This part carries a class II cabinet heater's fan and controls and admits air from below. Positions are x right, f forward of the fan axis, z up, in mm.

- Fan: 120 square, unearthed metal, underside z 20.5, 4.5 holes on a 105 square; two front screws from below, their bores shut by plugs for a 7.5 hole.
- Duct above: 126 square, edge z 44.5; rear screws at x ±48, f -67.5.
- Bracket: screws up into the part at x ±52.5, f -52.5, from z 5.5.
- Cover: 120.7 x 74.7, centre z 54.5, seam arched to an 85 radius with its crown at f 81, screw at x 0 in a pillar that ends at f 86; overlap 3.8.
- Terminal block: back f 68, 14.5 deep, centre (-21.5, 39), three 2.7 holes 10 apart.
- Thermostat: 12 washer at (23, 33.5), back f 73.4, one screw; rear window 6.4 high, x 38.
- Cut-out: 13 nose through the wall at (41.5, 77.5), 15 body in front of it, floating 0.7.
- Cable 6 to 9, clamped at (-52.5, 34.5).
- Leads: four to fan and heater, through the box's rear wall at x 0, from z 71 up; the cover shuts the slot where it opens the box's top.
- No outside opening passes 12.5.
- Air to 60 °C; 20,000 a year.

Fan and controls need one rigid, insulating carrier, so tray and control box are a single moulding in flame-retardant PA6-GF30. At 20,000 a year a mould with a slide pays: the tray opens upward, the box forward.

The floor is an inlet guard of 2 mm rings with 5.5 mm gaps, well under the 12.5 mm probe. Bosses hold the fan's metal frame 2 mm above it. The front feet are bored 7.5 mm, so the fan screws' heads lie 10 mm deep and can be plugged. They must be, as the screws touch the unearthed frame. The rear feet are blind and take the bracket screws; pegs above them locate the fan.

The box rim carries a lip that stands 3.8 mm into the cover. Inside, ribs bear the thermostat's washer and a key stops it turning. Three posts surround the cut-out but leave its 0.7 mm float. Three pegs locate the terminal block; the middle one is heat-staked.

CAD program (FreeCAD, mm):

```python
"""Base. The origin lies on the fan's axis, z up; y runs backward, so a place f forward of the axis is at y = -f."""

import math
import FreeCAD as App
import Part
from FreeCAD import Vector

UP = Vector(0, 0, 1)
WALL, DRAFT, BLEND, PLAY = 2, 0.6, 0.5, 0.15
LEAN = math.tan(math.radians(DRAFT))
BODY = 126
CORNER_R = 1.5
LIP_T = 0.9
LIP_H = 2
HALF, ROOM = BODY / 2, BODY - 2 * WALL
Z_FOOT = 5.5
Z_BASE = 16.5
Z_DUCT = 44.5
Z_TOP = 114
FOOT_D = 10
FOOT_BORE = 7.5
SCREW_HOLE = 3.9
PILOT = 2.8
BOSS_D = 7.5
TIE_AT = (48, 67.5)
TIE_D = 6.5
TIE_W = 10
TIE_T = 3
GUARD_R, GUARD_GAP, GUARD_RINGS, GUARD_SPOKE = 56, 5.5, 5, 4
RIB = 1.5
FAN_HOLES = 105
FAN_HOLE = 4.5
STAND_OFF = 2
Z_FLOOR, Z_FAN = Z_BASE + WALL, Z_BASE + WALL + STAND_OFF
BOX_W = 122
BOX_H = 76
BOX_TAPER = 2
SKIRT_T = 1.25
LAP = 3.8  # the seam's lap is the class II barrier beside the thermostat's live leaves
Z_BOX, Z_STEP, F_WALL = Z_BASE + BOX_H / 2, 42, 65.5
F_FACE, F_SEAM, CROWN_R = 103, 81, 107
F_BOSS = 86
DIAL_AT = (43, 33.5)
WIRE_SLOT, Z_WIRE_SLOT = 5, 71
COMB_AT, COMB_PITCH, SMALL_COMB_AT, F_COMB = (14, 64.5), 5.6, (44, 49.5), 75
CLAMP_AT = (-52.5, 34.5)
CLAMP_SPAN = 17
CLAMP_W = 7
F_CLAMP = 78.5
ENTRY_D = 10.5
SMALL_HOLE = 3.2
SMALL_PILOT = 2.3
LIMITER_AT, LIMITER_D, LIMITER_H, POST_W, POST_TURN = (41.5, 77.5), 15, 7, 3, 60
NOSE_D = 13
FLOAT = 0.7
F_LIMITER = F_WALL + FLOAT
STRIP_AT = (-21.5, 39)
POLES = 4
POLE_PITCH = 10
PEG_D = 2.5
F_STRIP = 68
CELL_H = 14.5
INSERT_W = 5
U_SPINDLE = 20
F_FRAME = 87
STACK_AT = (DIAL_AT[0] - U_SPINDLE, DIAL_AT[1])
ARM_T = 0.8
SPACER_T = 3
RIVET_T = 0.4
BACKING_D = 12
BACKING_T = 1
ANCHOR_T = 0.6
BLADE_T = 0.4
GAP = 0.6
WINDOW_W = 6.4
U_KEY = 15
TAIL_H = 0.4
F_FIXED_ARM = F_FRAME - SPACER_T - ARM_T
F_ANCHOR = F_FIXED_ARM - SPACER_T - ANCHOR_T
F_BLADE = F_ANCHOR - BLADE_T
WASHER_T = GAP + TAIL_H
F_STOP_ARM = F_BLADE - WASHER_T - ARM_T
F_STACK = F_STOP_ARM - SPACER_T


def outline(width, height, radius, z):
    """A rectangle about the z axis, with round corners if it has a radius."""
    a, b = width / 2 - radius, height / 2 - radius
    centres = [Vector(a, b, z), Vector(-a, b, z), Vector(-a, -b, z), Vector(a, -b, z)]
    if not radius:
        return Part.makePolygon(centres + centres[:1])
    arcs = [Part.makeCircle(radius, centre, UP, 90 * k, 90 * k + 90) for k, centre in enumerate(centres)]
    edges = []
    for k in range(4):
        edges += [Part.makeLine(arcs[k - 1].Vertexes[-1].Point, arcs[k].Vertexes[0].Point), arcs[k]]
    return Part.Wire(edges)


def block(width, height, start, end, draft=DRAFT, radius=0):
    """A rectangular solid about the z axis from one level to another; draft narrows it on the way."""
    inset = abs(end - start) * math.tan(math.radians(draft))
    near = outline(width, height, radius, start)
    far = outline(width - 2 * inset, height - 2 * inset, radius - inset if radius else 0, end)
    return Part.makeLoft([near, far], True, True)


def slot(width, height, start, end):
    """An upright slot about the z axis, drafted from one level to another."""
    a = (height - width) / 2
    sections = []
    for r, z in ((width / 2, start), (width / 2 - abs(end - start) * LEAN, end)):
        sections.append(Part.Wire([
            Part.makeCircle(r, Vector(0, a, z), UP, 0, 180),
            Part.makeLine(Vector(-r, a, z), Vector(-r, -a, z)),
            Part.makeCircle(r, Vector(0, -a, z), UP, 180, 360),
            Part.makeLine(Vector(r, -a, z), Vector(r, a, z))]))
    return Part.makeLoft(sections, True, True)


def pins(d, start, end, *places):
    """Round pins or holes of diameter d at start, drafted toward end."""
    tip = d / 2 - abs(end - start) * LEAN
    (low, r_low), (high, r_high) = sorted([(start, d / 2), (end, tip)])
    return [Part.makeCone(r_low, r_high, high - low, Vector(x, y, low), UP) for x, y in places]


def copies(solid, *places):
    return [solid.translated(Vector(x, y, 0)) for x, y in places]


def ring(solid, radius, count, turn, centre):
    """Copies of a solid on a circle, each turned to face outward."""
    first = solid.translated(Vector(radius, 0, 0))
    return [first.rotated(Vector(0, 0, 0), UP, turn + k * 360 / count).translated(Vector(centre[0], centre[1], 0))
            for k in range(count)]


CORNERS = [(x * FAN_HOLES / 2, y * FAN_HOLES / 2) for y in (-1, 1) for x in (-1, 1)]
TIES = [(side * TIE_AT[0], TIE_AT[1]) for side in (-1, 1)]
CLAMP_SCREWS = [(CLAMP_AT[0], CLAMP_AT[1] + side * CLAMP_SPAN / 2) for side in (-1, 1)]
PEGS = [(STRIP_AT[0], STRIP_AT[1] + k * POLE_PITCH) for k in (-1, 0, 1)]


def box_form(inset, reach):
    """The tapered control box, inset from its outside, out to the arc whose crown lies at reach."""
    form = block(BOX_W - 2 * inset, BOX_H - 2 * inset, HALF - 1, F_FACE + 1, BOX_TAPER, 2)
    crown = Part.makeCylinder(CROWN_R - F_FACE + reach, BODY, Vector(HALF, Z_BOX, F_FACE - CROWN_R), Vector(-1, 0, 0))
    return form.translated(Vector(0, Z_BOX, 0)).common(crown)


def cable_entry():
    """A round hole on the seam, run out to the side toward which it leaves the mould."""
    bottom, top = F_CLAMP - ENTRY_D / 2, F_CLAMP + 6
    narrow, wide = ENTRY_D / 2 - 0.2, ENTRY_D / 2 + 0.2
    points = [Vector(-HALF, CLAMP_AT[1] + y, z)
              for y, z in ((-narrow, bottom), (narrow, bottom), (wide, top), (-wide, top))]
    entry = Part.Face(Part.makePolygon(points + points[:1])).extrude(Vector(CLAMP_AT[0] + HALF, 0, 0))
    edges = [e for e in entry.Edges if e.BoundBox.XLength > 1 and e.CenterOfMass.z < bottom + 0.1]
    return entry.makeFillet(ENTRY_D / 2 - 0.3, edges)


staked = True  # the head as formed over the terminal block; False gives the peg as moulded, which passes the block's hole

z_top, f_rim, f_strip_top = Z_BASE + BOX_H, F_SEAM + LAP, F_STRIP + CELL_H

# The control box is built lying on its back, its front levels along z, and then stood up
# Control box: rim with a lip for the cover, back wall stepped forward round the duct
box = box_form(0, F_SEAM).fuse(box_form(SKIRT_T + PLAY, f_rim))
box = box.cut(copies(block(BOX_W - 6, BOX_H - 6, f_rim + 1, HALF, radius=1), (0, Z_BOX)))
box = box.fuse(Part.makeBox(BOX_W - WALL, z_top - 1 - Z_STEP, F_WALL - HALF + 1,
                            Vector(-(BOX_W - WALL) / 2, Z_STEP, HALF - 1)))
box = box.fuse(copies(block(4, RIB, F_WALL, F_SEAM), *[(side * (BOX_W / 2 - 4), Z_BOX) for side in (-1, 1)]))
box = box.cut(copies(slot(WIRE_SLOT, Z_TOP - Z_WIRE_SLOT, F_SEAM, HALF), (0, (Z_WIRE_SLOT + Z_TOP) / 2)))
box = box.cut(cable_entry())

# Saddle of the cable clamp
box = box.fuse(copies(block(RIB, CLAMP_SPAN, HALF, F_CLAMP),
                      *[(CLAMP_AT[0] + side * (CLAMP_W - 2.5) / 2, CLAMP_AT[1]) for side in (-1, 1)]))
box = box.cut(Part.makeCylinder(ENTRY_D / 2, CLAMP_W, Vector(CLAMP_AT[0] - CLAMP_W / 2, CLAMP_AT[1], F_CLAMP + 1.5),
                                Vector(1, 0, 0)))

# Bosses for cover, thermostat and clamp
for places, foot, top, d, pilot in (([(0, Z_BOX)], F_WALL, F_BOSS, BOSS_D, PILOT),
                                    ([STACK_AT], HALF, F_STACK - BACKING_T - RIVET_T, BOSS_D, SMALL_PILOT),
                                    (CLAMP_SCREWS, HALF, F_CLAMP, CLAMP_W, SMALL_PILOT)):
    box = box.fuse(pins(d, foot, top, *places))
    box = box.cut(pins(pilot, top, foot, *places))

# Ribs bear the thermostat's washer, and a key enters the window of its rear arm
box = box.fuse(ring(block(2.7, RIB, HALF, F_STACK - BACKING_T), (BACKING_D - 2.7) / 2, 4, 0, STACK_AT))
box = box.fuse(copies(block(WALL, WINDOW_W, HALF, F_STOP_ARM + ARM_T), (STACK_AT[0] + U_KEY, STACK_AT[1])))

# Bed and pegs of the terminal strip; the middle peg is heat-staked
box = box.fuse(copies(block(RIB, (POLES - 1) * POLE_PITCH + INSERT_W, HALF, F_STRIP),
                      *[(STRIP_AT[0] + k * 7, STRIP_AT[1]) for k in (-1, 0, 1)]))
box = box.fuse(pins(PEG_D + 1, HALF, F_STRIP, *PEGS))
box = box.fuse(pins(PEG_D, F_STRIP, f_strip_top, *PEGS))
box = box.fuse(Part.makeCylinder((3.6 if staked else 2.2) / 2, 1 if staked else 2.7,
                                 Vector(STRIP_AT[0], STRIP_AT[1], f_strip_top)))

# Wire combs
box = box.fuse(copies(slot(RIB, COMB_PITCH - 1.6, F_WALL, F_COMB),
                      *[(COMB_AT[0], COMB_AT[1] + k * COMB_PITCH) for k in range(-2, 3)]))
box = box.fuse(copies(slot(RIB, 2.8, F_WALL, F_COMB).rotated(Vector(0, 0, 0), UP, 90),
                      *[(SMALL_COMB_AT[0] + k * 4.4, SMALL_COMB_AT[1]) for k in (-1, 0, 1)]))

# The limiter floats in its hole, between three posts
box = box.cut(pins(NOSE_D + 2 * FLOAT, F_WALL, HALF, LIMITER_AT))
box = box.fuse(ring(block(RIB, POST_W, F_WALL, F_LIMITER + LIMITER_H + 1),
                    (LIMITER_D + RIB) / 2 + FLOAT, 3, POST_TURN, LIMITER_AT))

# Room for the duct behind the box
points = [Vector(-HALF, y, z) for y, z in ((Z_DUCT, 0), (Z_TOP, 0),
                                           (Z_TOP, HALF + PLAY + LEAN * (Z_TOP - Z_DUCT)), (Z_DUCT, HALF + PLAY))]
box = box.cut(Part.Face(Part.makePolygon(points + points[:1])).extrude(Vector(BODY, 0, 0)))
base = box.removeSplitter().rotated(Vector(0, 0, 0), Vector(1, 0, 0), 90)

# Tray with the inlet guard
base = base.fuse(block(BODY, BODY, Z_DUCT, Z_BASE, radius=CORNER_R))
room = block(ROOM, ROOM, Z_DUCT, Z_FLOOR, radius=1)
room = room.makeFillet(BLEND, [e for e in room.Edges if e.BoundBox.ZMax < Z_FLOOR + 0.1])
base = base.cut(room)
lip = Part.Face(outline(ROOM + 2 * LIP_T, ROOM + 2 * LIP_T, LIP_T, Z_DUCT)).extrude(Vector(0, 0, LIP_H))
base = base.fuse(lip.cut(Part.makeBox(ROOM, ROOM, LIP_H, Vector(-ROOM / 2, -ROOM / 2, Z_DUCT))))
spokes = [Part.makeBox(BODY, GUARD_SPOKE, WALL, Vector(-HALF, -GUARD_SPOKE / 2, Z_BASE)).rotated(Vector(0, 0, 0), UP, angle)
          for angle in range(0, 180, 45)]
gaps = []
for k in range(GUARD_RINGS):
    r = GUARD_R - k * (GUARD_GAP + WALL)
    gap = Part.makeCylinder(r, WALL, Vector(0, 0, Z_BASE))
    gap = gap.cut(Part.makeCylinder(r - GUARD_GAP, WALL, Vector(0, 0, Z_BASE)))
    gaps.append(gap.cut(spokes))
base = base.cut(gaps)
base = base.fuse([foot.makeFillet(BLEND, [e for e in foot.Edges if e.BoundBox.ZMax < Z_FOOT + 0.1])
                  for foot in pins(FOOT_D, Z_BASE, Z_FOOT, *CORNERS)])

# The fan's unearthed frame stands off the guard: in front on screws in plugged feet, behind on pegs over blind feet
for d, top, places in ((FOOT_D + 1.5, Z_FAN, CORNERS[:2]), (BOSS_D, Z_FAN, CORNERS[2:]), (FAN_HOLE - 0.5, Z_FAN + 3, CORNERS[2:])):
    base = base.fuse(pins(d, Z_FLOOR, top, *places))
base = base.cut(pins(FOOT_BORE, Z_FOOT, Z_FLOOR, *CORNERS[:2]) + pins(PILOT, Z_FOOT, Z_FLOOR, *CORNERS[2:]))
base = base.cut([Part.makeCylinder(SCREW_HOLE / 2, STAND_OFF, Vector(x, y, Z_FLOOR)) for x, y in CORNERS[:2]])

# Behind the rear wall two tabs are screwed to the duct
y_low, y_high = HALF - 1, TIE_AT[1] + TIE_D / 2
base = base.fuse(copies(block(TIE_W, y_high - y_low, Z_DUCT, Z_DUCT - TIE_T),
                        *[(side * TIE_AT[0], (y_low + y_high) / 2) for side in (-1, 1)]))
base = base.cut(pins(SMALL_HOLE, Z_DUCT - TIE_T, Z_DUCT, *TIES))

result = base.removeSplitter()
Part.show(result)
```
